Please design the chassis lug that anchors a buffer cylinder. The cylinder holds a forging manipulator's tong carrier along the rails and yields when the billet spreads.

Datum is the cylinder's pin axis, which runs across the rails. The eye takes a spherical bearing with an outer ring 160 mm in diameter and 55 mm wide, central in a fork 110 mm wide. The lug's outer side meets a welded box stub on the girder. The stub's top is 555 mm below the datum and its underside 975 mm below; its two upright walls stand 220 mm ahead of and behind the datum.

The cylinder pushes with 172 kN, nearly level, and 196 kN at peak; it pulls with less. It swings 17° up and down and 4° sideways. The yearly need is 12 lugs.

The load acts 555 mm above the support, so this is an upright cantilever. It is cut from 80 mm S355 plate and welded to the stub.

It is 500 mm wide down the stub and tapers above it towards the eye. At the stub's top, 196 kN × 0.555 m = 109 kN m gives 33 MPa along the rails. The 4° side pull adds 14 kN across the plate, or 14 MPa, which is why I keep the full 80 mm. That still leaves 15 mm to each side in the fork.

The bearing sits in a 160 mm bore, 67.5 mm deep, against a shoulder with a 148 mm hole. This depth centres the 55 mm ring in the plate. At least 60 mm of steel stays round the seat. The seat is bored before welding and honed after it. Three 8 mm holes take the screws that hold the plate on the machine table.

The part in CadQuery (millimetres):

```python
"""Anchor lug."""

import cadquery as cq

TOOL_HOLE = 8  # screws hold a plate to the table through these while it is bored
TOP = 900
ARM_T = 80
ARM_EYE = 140
BALL_SEAT = 160
BALL_RING = 55
BALL_SHOULDER = 148
ANCHOR_Z = 1425
STUB_Z = 450
STUB_HALF = 220


def with_ball_seat(body, at=(0, 0)):
    """An arm or lug with a seat whose shoulder stops a spherical bearing in the middle of its thickness."""
    return (
        body.faces(">Z")
        .workplane(origin=(0, 0, 0))
        .pushPoints([at])
        .cboreHole(BALL_SHOULDER, BALL_SEAT, (ARM_T + BALL_RING) / 2)
    )


foot = STUB_Z - ANCHOR_Z

lug = (
    cq.Workplane("XY")
    .workplane(offset=-ARM_T / 2)
    .polyline([
        (-STUB_HALF - 30, foot),
        (STUB_HALF + 30, foot),
        (STUB_HALF + 30, TOP - ANCHOR_Z),
        (125, ARM_EYE),
        (-125, ARM_EYE),
        (-STUB_HALF - 30, TOP - ANCHOR_Z),
    ])
    .close()
    .extrude(ARM_T)
    .edges("|Z and >Y")
    .fillet(110)
    .faces(">Z")
    .workplane(origin=(0, 0, 0))
    .pushPoints([(-100, -180), (100, -180), (0, -850)])
    .hole(TOOL_HOLE)
)

result = with_ball_seat(lug)
```
